- Purpose: at each end of a gantry beam, it holds the front sheet, a removable end cover and the fixed end of a folding bellows.
- Datum: x outward from the gantry's middle, y from the beam's middle, z from the floor.
- Beam: flat top at z 1060, ending at x 1130, with M6 threads at x 1105, y ±50.
- Bellows: end frame 274 wide, from z 1067 to 1132, needs a flat upright face at x 1147.
- End cover: underside at z 1163, inside face at x 1183. It is screwed down with M5 from above at x 1168, y −110, 0 and 110, and taken off repeatedly.
- Front sheet: its back is at y −143.
- Load: the 3 kg cover, the bellows' pull and a share of the front sheet, at up to 14 m/s². With its trim and the liner welded to it, that sheet weighs 23 kg; it hangs on the two brackets and on four M5 screws behind the beam.
- Oily dust. 400 a year.

Three faces at three levels suggest a Z-shaped fold. I take 3 mm DC01, laser-cut, bent twice and powder-coated after welding.

The foot lies on the beam from x 1090 and has two 6.6 mm holes for the M6 screws. The upright stands with its inner face at x 1147, where the bellows' frame needs it. From z 1060 to 1163 it is higher than the frame, and at 286 it is wider, so the frame seats all round.

The top turns outward to x 1180, 3 mm short of the cover's side, and carries the cover at z 1163. Threads cut in 3 mm sheet would wear with repeated removal, so three 6.4 mm holes take self-clinching M5 nuts. The bracket's end lies exactly at y −143, against the back of the front sheet, and is welded there. It is symmetrical about y = 0, so one piece serves both ends of the beam when turned half round.

CAD program (build123d, mm):

```python
"""End bracket."""

from functools import cache
from build123d import *

UP = (0, 0, 1)
BACK = (0, 1, 0)
UNDER_Z = (Align.CENTER, Align.CENTER, Align.MAX)
CLEAR = {3: 3.4, 4: 4.5, 5: 5.5, 6: 6.6, 8: 9, 10: 11}
WIPER_T = 3
SKIN = 2
CLINCH_D = 6.4  # the shank of a self-clinching nut M5
X_BELLOWS_END = 1147
BEAM_TOP = 1060
GANTRY_X = 1185
GANTRY_TOP = 1165
GANTRY_FRONT = -145
END_SCREW_X, END_SCREWS_Y, END_TOP_X, END_TOP_Y = 1105, (-50, 50), 1168, (-110, 0, 110)


def outline(plane, corners):
    """A closed outline on a plane; a third number rounds that corner."""
    with BuildSketch(plane) as sketch:
        with BuildLine():
            Polyline(*[corner[:2] for corner in corners], close=True)
        make_face()
        for x, y, *radius in corners:
            if radius:
                fillet(sketch.vertices().sort_by_distance((x, y, 0))[0], radius[0])
    return sketch.sketch


def along_y(corners, y0, y1, mode=Mode.ADD):
    """Extrudes an outline of (x, z) corners."""
    extrude(outline(Plane.XZ.offset(-y0), corners), y1 - y0, dir=BACK, mode=mode)


def folded(line, t, radius):
    """The section of a folded sheet from its middle line; a third number is that bend's own inside radius."""
    points = [Vector(*p[:2]) for p in line]
    ways = [(b - a).normalized() for a, b in zip(points, points[1:])]
    faces = {1: [], -1: []}
    for given, point, a, b in zip(line, points, ways[:1] + ways, ways + ways[-1:]):
        mitre = Vector(-(a + b).Y, (a + b).X) * (t / 2 / (1 + a.dot(b)))
        turn, inside = a.cross(b).Z, given[2] if len(given) > 2 else radius
        for side, face in faces.items():
            corner = point + mitre * side
            face.append((corner.X, corner.Y, inside + t * (turn * side < 0)) if abs(turn) > 1e-6 else (corner.X, corner.Y))
    return faces[1] + faces[-1][::-1]


def seats(points, way, frame=Location()):
    """Places on a face whose outward normal is way."""
    return [frame * Plane(point, z_dir=way).location for point in points]


def drill(points, way, d, depth):
    with Locations(*seats(points, way)):
        Cylinder(d / 2, depth, align=UNDER_Z, mode=Mode.SUBTRACT)


@cache
def make_end_bracket():
    """Holds fascia, end cover and the outer end of an X bellows"""
    x, low, top, half = X_BELLOWS_END + WIPER_T / 2, BEAM_TOP + WIPER_T / 2, GANTRY_TOP - SKIN - WIPER_T / 2, -GANTRY_FRONT - SKIN
    with BuildPart() as bracket:
        along_y(folded([(END_SCREW_X - 15, low), (x, low), (x, top), (GANTRY_X - 5, top)], WIPER_T, WIPER_T), -half, half)
        drill([(END_SCREW_X, y, low + WIPER_T / 2) for y in END_SCREWS_Y], UP, CLEAR[6], WIPER_T)
        drill([(END_TOP_X, y, GANTRY_TOP - SKIN) for y in END_TOP_Y], UP, CLINCH_D, WIPER_T)
    return bracket.part


result = make_end_bracket()
```
